- Supports the tail of a brake shoe and keeps the shoe from turning.
- Datum: the front face of a 6 mm steel frame plate, which has a 6 mm hole for this part.
- The shoe's rear face rests 11 mm in front of the datum. The shoe is 3 mm thick, with a 6.4 mm hole on the post's axis; it must be free to tilt a little and to lift off.
- A lever sweeps past 15.2 mm in front of the datum.
- Loads, estimated: 500 N along the axis toward the plate, and 220 N sideways at the shoe.
- Indoors, sometimes damp; 1,000 a year.

This is a stepped pin, so I turn it from free-cutting steel and zinc-plate it.

The seat is 6.03 mm, a press fit through the full thickness of the plate. A 10 mm shoulder stands on the plate and ends at 11 mm, where the shoe rests on it. Round the shoe's 6.4 mm hole that leaves a ring of 46 mm², so 500 N presses with 11 MPa.

The tip is 5 mm, which gives 0.7 mm all round in the shoe's hole. That lets the shoe tilt, yet still catches it when it is dragged round. The tip ends level with the shoe's front, 1.2 mm short of the lever.

Sideways, 220 N acts 12.5 mm from the plate. Even if the 6 mm seat took all of it, the bending would be 2,750 / 21 = 130 MPa. Seat and tip are chamfered to lead them in.

The part in CadQuery (millimetres):

```python
"""Brake shoe post. Its shoulder stands on the frame plate at z = 0"""

import cadquery as cq

PLATE_T = 6
FRAME_Y = -7.5
DISC_T = 3
FRONT_PAD_T = 2
REAR_PAD_T = 6
BRAKE_SHOE_T = 3
SHOE_POST_D = 10
SHOE_POST_SEAT = 6
SHOE_POST_TIP = 5
FRAME_FRONT = FRAME_Y - PLATE_T
DISC_Y = FRAME_FRONT - REAR_PAD_T
BRAKE_SHOE_Y = DISC_Y - DISC_T - FRONT_PAD_T

seat, top = SHOE_POST_SEAT + 0.03, FRAME_FRONT - BRAKE_SHOE_Y
post = (
    cq.Workplane("XY", origin=(0, 0, -PLATE_T))
    .circle(seat / 2)
    .extrude(PLATE_T)
    .faces(">Z")
    .workplane()
    .circle(SHOE_POST_D / 2)
    .extrude(top)
    .faces(">Z")
    .workplane()
    .circle(SHOE_POST_TIP / 2)
    .extrude(BRAKE_SHOE_T)
    .faces("<Z or >Z")
    .edges()
    .chamfer(0.4)
)

result = post
```
